Tilting head of a robot wrist, carrying the tool's gearbox; 300 a year. Datum: the wrist centre, y along the tilt axis, mm.
- Tilt gearbox: 160 spigot, 190 flange seated at y 88, twelve M8 holes on 175. Peak 2,400 N m.
- Opposite, on the same axis: a 62 × 12 bearing at y −54 to −66, with a 50 mm seal journal inboard.
- Two 96 mm gears at y −66 to −80, one on the tilt axis, one 92 forward on a 47 mm sleeve. They need access.
- Tool gearbox: 122 spigot, 144 case seated 158 forward, twenty M5 holes on 132. Its input bearing, 52 across, lies 120 to 135 forward, held by a 3 mm retainer with four M3 screws on 64. Behind it mesh two bevel gears, 46 across, one on the bearing's shaft and one on the shaft in the 47 mm sleeve; their axes cross 92 forward.
- Between the sides sits the wrist body: a hub up to 176 across at y 34 to 50, and a 76 mm neck that swings ±135°.
- Greased inside, spatter and dust outside.

The head must hold the wrist body from both sides and still let the neck fold past, so it is a yoke: two cheeks joined by a bridge in front. That shape with its rooms is a sand casting in ductile iron.

The far cheek is a ring 210 mm across and 34 thick, bored 160 for the gearbox. Its twelve M8 threads see 2,400 / 0.0875 / 12 = 2.3 kN each at peak, which friction under the flange can carry. The near cheek holds the bearing and a lip seal in one 62 mm bore.

The gear pair lies in a 15 mm deep pocket in the near cheek's outer face, 3 mm clear of the teeth, under a flat cover.

Cast faces keep about 4 mm from the wrist body's hub and 3.5 from its neck at the ends of travel, because both castings vary. Tapped ports give the tool gearbox and the room behind its input bearing a grease inlet and outlet each.

CAD program (FreeCAD, mm):

```python
"""Head."""

import FreeCAD as App
import Part
from FreeCAD import Vector
import math

PITCH = {3: 0.5, 4: 0.7, 5: 0.8, 6: 1, 8: 1.25, 10: 1.5, 12: 1.75, 16: 2, 20: 2.5, 24: 3}  # ISO 261
PLUGS = {10: 1, 12: 1.5, 16: 1.5, 20: 1.5}  # DIN 906: pitch
CENTRE = ((0, 0),)
LEAD_IN = 0.5
GAUGE_D, GAUGE_DEPTH = 6, 10


def sign(side):
    return 1 if side[0] == "+" else -1


def polar(radius, angle, centre=(0, 0)):
    return centre[0] + radius * math.cos(math.radians(angle)), centre[1] + radius * math.sin(math.radians(angle))


def circle(d, count, first=0, centre=(0, 0)):
    return tuple(polar(d / 2, first + 360 * k / count, centre) for k in range(count))


def grid(us, vs):
    return tuple((u, v) for u in us for v in vs)


def oblong(u0, u1, v0, v1, r=0):
    return (u0, v0, r), (u1, v0, r), (u1, v1, r), (u0, v1, r)


# Each machined feature is (side, level, points, half section), entered from that side at that level.
def flat(side, level, d, depth, points=CENTRE, sharp=False):
    """A flat-bottomed bore, with a lead-in chamfer on a large one unless it is sharp."""
    r, lead = d / 2, LEAD_IN * (d > 30 and depth > 2 and not sharp)
    mouth = [(r + lead, 0)] if lead else []
    return side, level, points, [(0, 0), *mouth, (r, -lead), (r, -depth), (0, -depth)]


def drill(side, level, d, depth, points):
    tip = depth + d / 2 * math.tan(math.radians(31))
    return side, level, points, [(0, 0), (d / 2, 0), (d / 2, -depth), (0, -tip)]


def tap(side, level, d, depth, points, pitch):
    core, deep = (d - pitch) / 2, depth + 2 * pitch
    tip = deep + core * math.tan(math.radians(31))
    return side, level, points, [(0, 0), (d / 2, 0), (d / 2, -depth), (core, -depth), (core, -deep), (0, -tip)]


def port(side, level, d, depth, *points):
    """Tapped holes for taper plugs."""
    return tap(side, level, d, depth, points, PLUGS[d])


def gauge(side, level, *points, depth=GAUGE_DEPTH):
    """Reamed holes on the two sides of a joint. The pins of its zeroing gauge enter both in the reference posture only: lower arm upright, forearm level, wrist straight."""
    return drill(side, level, GAUGE_D, depth, points)


def tapped(size, length, side, level, grip, points):
    """Holes for cap screws whose heads bear at a level; `grip` is what they clamp."""
    depth = math.ceil(length - grip + 1.5 * PITCH[size])
    return tap(side, level - sign(side) * grip, size, depth, points, PITCH[size])


J5_REDUCER_D, J6_REDUCER_D = 160, 122  # pilot diameters of the cases
J5_RANGE = 135
CROSS_SHAFT_X, CROSS_SEAT, CROSS_LAND, HUB_SIDE = -92, 47, 50, -42
NECK_R, NECK_GAP = 38, 3.5
NECK_LENGTH = 176
HUB_ROOM = ((0, -45), (53, -45), (57, -2), (66, 19), (73, 28), (93, 28, 3), (93, 54), (0, 54))  # the head keeps 4 from the hub, for the scatter of both castings
HEAD_FRONT, HEAD_D = -158, 144
NEAR_CHEEK, FAR_CHEEK, FAR_CHEEK_D, POCKET_FLOOR = (-80, -46), (54, 88), 210, -65
COVER = oblong(-156, 71, -71, 71, 70)
GASKET_T = 1
GEAR_POCKET = oblong(CROSS_SHAFT_X - 51, 51, -51, 51, 50)
BRIDGE = ((-49.5, 0, 30), (-120.5, 71), (HEAD_FRONT + 6, 71), (HEAD_FRONT + 6, -71), (-120.5, -71))
CHEEK_BLEND = ((-48, 92), (-112, 60, 80), (-150, 46), (-150, -46), (-112, -60, 80), (-48, -92))
COVER_SCREWS = (5, 12, "-y", NEAR_CHEEK[0] - GASKET_T - 4, GASKET_T + 4,
                (*(polar(63, a) for a in (-90, -54, -18, 18, 54, 90)), *(polar(63, a, (-86, 0)) for a in (90, 126, 162, 198, 234, 270)), (-43, 63), (-43, -63)))
HEAD_PLUGS = port("+y", 76, 10, 28, *grid((-133,), (-32, 32)))  # the J6 reducer's grease, in and out
BEVEL_PLUG_AT, BEVEL_PLUG_LEVEL = (-108, 0), 38
BEVEL_PLUGS = tuple(port(side, sign(side) * BEVEL_PLUG_LEVEL, 10, 23, BEVEL_PLUG_AT) for side in ("+z", "-z"))  # the last bevels' grease, in cast wells
HEAD_PAD = oblong(-54, -8, 57, 80, 4)
HEAD_PAD_LEVEL = 106
HEAD_PAD_SCREWS = (6, 8, "+z", HEAD_PAD_LEVEL, 0, grid((-43, -20), (66,)))  # for the user's hose clip
J6_BEARING_FACE = -135
RETAINER_T = 3
BEVEL_RETAINER_SCREWS = (3, 8, "-x", J6_BEARING_FACE - RETAINER_T, RETAINER_T, circle(64, 4, 45))
J5_CASE_SCREWS = (8, 45, "+y", FAR_CHEEK[1] + 32, 32, circle(175, 12, 15))
J6_CASE_SCREWS = (5, 25, "-x", HEAD_FRONT - 16, 16, circle(132, 20, 9))
HEAD_JIG_HOLES = drill("+y", FAR_CHEEK[1], 8, 38, tuple(polar(91, a) for a in (-60, 0, 60)))  # to hold it on the mill
HEAD_CUTS = (
    flat("+y", FAR_CHEEK[1], J5_REDUCER_D, 37),
    flat("-y", POCKET_FLOOR, 62, 20),  # bearing 6908, which floats, and lip seal 50 x 62 x 7
    flat("-y", POCKET_FLOOR, CROSS_LAND + 0.5, HUB_SIDE - POCKET_FLOOR, ((CROSS_SHAFT_X, 0),)),
    *(flat("-y", level, d, floor - level, ((CROSS_SHAFT_X, 0),), sharp=True) for d, level, floor in ((CROSS_SEAT, HUB_SIDE, -17.5), (43, -17.5, -14), (36, -14, -6))),
    flat("-x", HEAD_FRONT, J6_REDUCER_D, J6_BEARING_FACE - HEAD_FRONT),
    flat("-x", J6_BEARING_FACE, 52, 15),  # bearing 6304
    flat("-x", -120, 47.5, 22, sharp=True),
    *(tapped(*s) for s in (J5_CASE_SCREWS, COVER_SCREWS, J6_CASE_SCREWS)))
HEAD_GAUGE_DEPTH = 7  # it stays blind over the J6 reducer's seat
HEAD_HOLES = (HEAD_PLUGS, *BEVEL_PLUGS, tapped(*BEVEL_RETAINER_SCREWS), tapped(*HEAD_PAD_SCREWS), gauge("-z", -FAR_CHEEK_D / 2, (0, 68)), gauge("-z", -HEAD_D / 2, (-149, 0), depth=HEAD_GAUGE_DEPTH))


def spot(axis, at, level):
    u, v = at[:2]
    return Vector(*{"x": (level, u, v), "y": (u, level, v), "z": (u, v, level)}[axis[-1]])


def outline(points, radii):
    """A face with these corners, each rounded to its radius."""
    stops = []
    for k, (p, radius) in enumerate(zip(points, radii)):
        if not radius:
            stops.append((p,))
            continue
        a = (points[k - 1] - p).normalize()
        b = (points[(k + 1) % len(points)] - p).normalize()
        half = a.getAngle(b) / 2
        reach = radius / math.tan(half)
        middle = (a + b).normalize() * (radius / math.sin(half) - radius)
        stops.append((p + a * reach, p + middle, p + b * reach))
    edges = []
    for stop, following in zip(stops, stops[1:] + stops[:1]):
        if len(stop) == 3:
            edges.append(Part.Arc(*stop).toShape())
        edges.append(Part.makeLine(stop[-1], following[0]))
    return Part.Face(Part.Wire(edges))


def rounding(corners):
    return [c[2] if len(c) > 2 else 0 for c in corners]


def slab(axis, corners, start, end):
    """An outline extruded along an axis."""
    face = outline([spot(axis, c, start) for c in corners], rounding(corners))
    return face.extrude(spot(axis, (0, 0), end - start))


def spun(axis, corners, at=(0, 0)):
    """A half section of (radius, level) corners, revolved about an axis."""
    face = outline([spot(axis, (at[0] + c[0], at[1]), c[1]) for c in corners], rounding(corners))
    return face.revolve(spot(axis, at, 0), spot(axis, (0, 0), 1), 360)


def join(part, added):
    return part.fuse(added).removeSplitter()


def blend(part, added, radius):
    """Joins a feature to the part, with a fillet along the seam."""
    joined = join(part, added)
    old = Part.makeCompound(part.Edges + added.Edges)
    seam = []
    for e in joined.Edges:
        middle = Part.Vertex(e.valueAt((e.FirstParameter + e.LastParameter) / 2))
        if middle.distToShape(old)[0] > 0.001:
            seam.append(e)
    return joined.makeFillet(radius, seam)


def machine(part, *cuts):
    tools = []
    for side, level, points, section in cuts:
        corners = [(r, level + sign(side) * z) for r, z in section]
        tools += [spun(side, corners, at) for at in points]
    return part.cut(tools).removeSplitter()


def head_casting():
    head = slab("x", oblong(-66, 70, -70, 70, 52), HEAD_FRONT + 8, -50)
    head = head.common(slab("y", BRIDGE, -80, 80))
    head = join(head, spun("x", ((0, HEAD_FRONT), (HEAD_D / 2, HEAD_FRONT), (HEAD_D / 2, -140, 6), (66, -130), (0, -130))))
    head = head.cut(spun("y", HUB_ROOM))
    for s in (-1, 1):  # room for the neck at each end of J5's travel
        neck = Part.makeCylinder(NECK_R + NECK_GAP, NECK_LENGTH)
        head = head.cut(neck.rotated(Vector(0, 0, 0), Vector(0, 1, 0), 90 + s * J5_RANGE))
    head = join(head, slab("y", COVER, *NEAR_CHEEK))
    cheek = slab("y", CHEEK_BLEND, FAR_CHEEK[0] + 1, 76)
    cheek = cheek.makeFillet(6, [e for e in cheek.Edges if e.BoundBox.YLength < 0.1])
    head = join(head, cheek)
    rim = spun("y", ((0, FAR_CHEEK[0]), (FAR_CHEEK_D / 2, FAR_CHEEK[0], 5), (FAR_CHEEK_D / 2, FAR_CHEEK[1] - 2, 4), (FAR_CHEEK_D / 2 - 6, FAR_CHEEK[1]), (0, FAR_CHEEK[1])))
    head = blend(head, rim, 10)
    head = join(head, slab("z", HEAD_PAD, 85, HEAD_PAD_LEVEL))
    head = head.cut(slab("y", GEAR_POCKET, -90, POCKET_FLOOR))
    for z in (BEVEL_PLUG_LEVEL, -BEVEL_PLUG_LEVEL - 40):
        head = head.cut(Part.makeCylinder(11, 40, Vector(*BEVEL_PLUG_AT, z)))
    return head


result = machine(head_casting(), *HEAD_CUTS, HEAD_JIG_HOLES, *HEAD_HOLES)
Part.show(result)
```
